A safety scanner in an AGV's nose needs a lining that keeps splashes and dirt from the space around it while leaving its view free. Measured forward from the steel plate that it is bolted to, and up from the floor, the scanner has ears 148 mm wide with M6 screws at ±64 mm and 128 high, a body 100 mm wide and deep between 103 and 151, a scanning plane at 170 with a view of 190 degrees about an axis 56 mm forward, and a lead that leaves to one side 54 mm forward at 128 high. The lining fits a gap 170 mm wide and 113 deep under a hood at 245; to each side a ledge lies at 155, and above the ledge a wall stands 30 mm forward of the plate. The yearly number is 160.

Three folds make the whole lining from one laser-cut sheet of 2 mm DC01: two sides and a floor, turned up from a back. It needs no fastenings of its own, because the scanner's two M6 screws clamp the back against the plate.

It is 169 mm wide outside, which leaves 0.5 mm a side in the gap and 165 mm inside for the 148 mm ears. The floor's underside lies at 95 mm, so there are 6 mm of air under the scanner.

The sides are stepped for the view. Below the ledge they reach 109 mm forward and hide the interior. Above it they end at 30 mm, level with the walls beside them, and so stay behind the scanner's view.

The folded corners are left open, so water drains. A 16 mm hole in one side takes the lead in a grommet. The sheet is powder coated black.

The model, in OpenSCAD:

```openscad
// Scanner pocket.
// Black lining behind the scanner; it lies on the end plate.
// Drawn on its back: x runs to the left, y up from the floor and z forward from the plate.

$fn = 96;
eps = 0.01;

HALF_W = 850;  // half the body's width
BELT = 245;
NOSE = 1060;  // the flat of each nose
NOSE_HALF = 375;
CORNER_X = 870;
CORNER_R = 40;
SKIN = 2;
SKIN_R = 2;
FACET = atan2(NOSE - CORNER_X, HALF_W - NOSE_HALF);  // sweep of the corner facets
CORNER_RUN = CORNER_R * tan((90 - FACET) / 2);  // from the sharp corner to the start of its radius
SIDE_END = CORNER_X - CORNER_RUN;
APRON_SWEEP = 25;  // degrees of bow to each side
APRON_FLAT = 12;  // flat between the bow and the corner radius
APRON_TOP = BELT - 2;
APRON_R = (HALF_W - CORNER_R * (1 - sin(APRON_SWEEP)) - APRON_FLAT * cos(APRON_SWEEP)) / sin(APRON_SWEEP);
APRON_CENTRE = SIDE_END - (APRON_R - CORNER_R) * cos(APRON_SWEEP) + APRON_FLAT * sin(APRON_SWEEP);
RECESS_X = 980;
LEDGE_Z = 155;
POCKET_HALF = 85;
POCKET_Z = 95;
WALL_T = 10;
WELL_X = 940;
END_X = WELL_X + WALL_T;
SCANNER_Z = 128;
SCANNER_BOLTS = 128;
SCANNER_LEAD = [16, 52];  // the lead's hole, and how far out it lies from the scanner's back
CLEAR_M6 = 6.6;

half = POCKET_HALF - 0.5 - SKIN - SKIN_R;
foot = POCKET_Z + SKIN + SKIN_R;
deep = APRON_CENTRE + APRON_R - END_X - 10;
high = APRON_TOP - foot - 2;

// A bend up from the sheet's edge, which runs along x with the metal on its right.
// The child is the flat leg: x along the edge, y away from the bend.
module fold(length, t = SKIN, r = SKIN_R) {
    step = 360 / $fn;
    rotate([90, 0, 90])
        linear_extrude(length)
            polygon(concat(
                [[-eps, t], [-eps, 0]],
                [for (i = [0 : $fn / 4]) let (a = 270 + i * step)
                    [(t + r) * cos(a), t + r + (t + r) * sin(a)]],
                [[t + r, t + r + eps], [r, t + r + eps]],
                [for (i = [0 : $fn / 4]) let (a = 360 - i * step)
                    [r * cos(a), t + r + r * sin(a)]]
            ));
    translate([0, t + r, t + r])
        rotate([90, 0, 0])
            linear_extrude(t)
                children();
}

module back() {
    linear_extrude(SKIN)
        difference() {
            translate([-half, foot])
                square([2 * half, APRON_TOP - foot]);
            for (way = [1, -1])
                translate([way * SCANNER_BOLTS / 2, SCANNER_Z])
                    circle(d = CLEAR_M6);
        }
}

module side() {
    translate([half, APRON_TOP, 0])
        rotate(-90)
            fold(high)
                polygon([
                    [0, 0], [high, 0], [high, deep],
                    [APRON_TOP - LEDGE_Z, deep],
                    [APRON_TOP - LEDGE_Z, RECESS_X - END_X - 4],
                    [0, RECESS_X - END_X - 4]
                ]);
}

module floor_flange() {
    width = 2 * (half - 2);
    translate([half - 2, foot, 0])
        rotate(180)
            fold(width)
                square([width, deep]);
}

module scanner_pocket() {
    difference() {
        union() {
            back();
            side();
            mirror([1, 0, 0]) side();
            floor_flange();
        }
        // the lead's hole, in one side only
        translate([half + SKIN_R - eps, SCANNER_Z, SKIN_R + SCANNER_LEAD[1]])
            rotate([0, 90, 0])
                cylinder(d = SCANNER_LEAD[0], h = SKIN + 2 * eps);
    }
}

scanner_pocket();
```
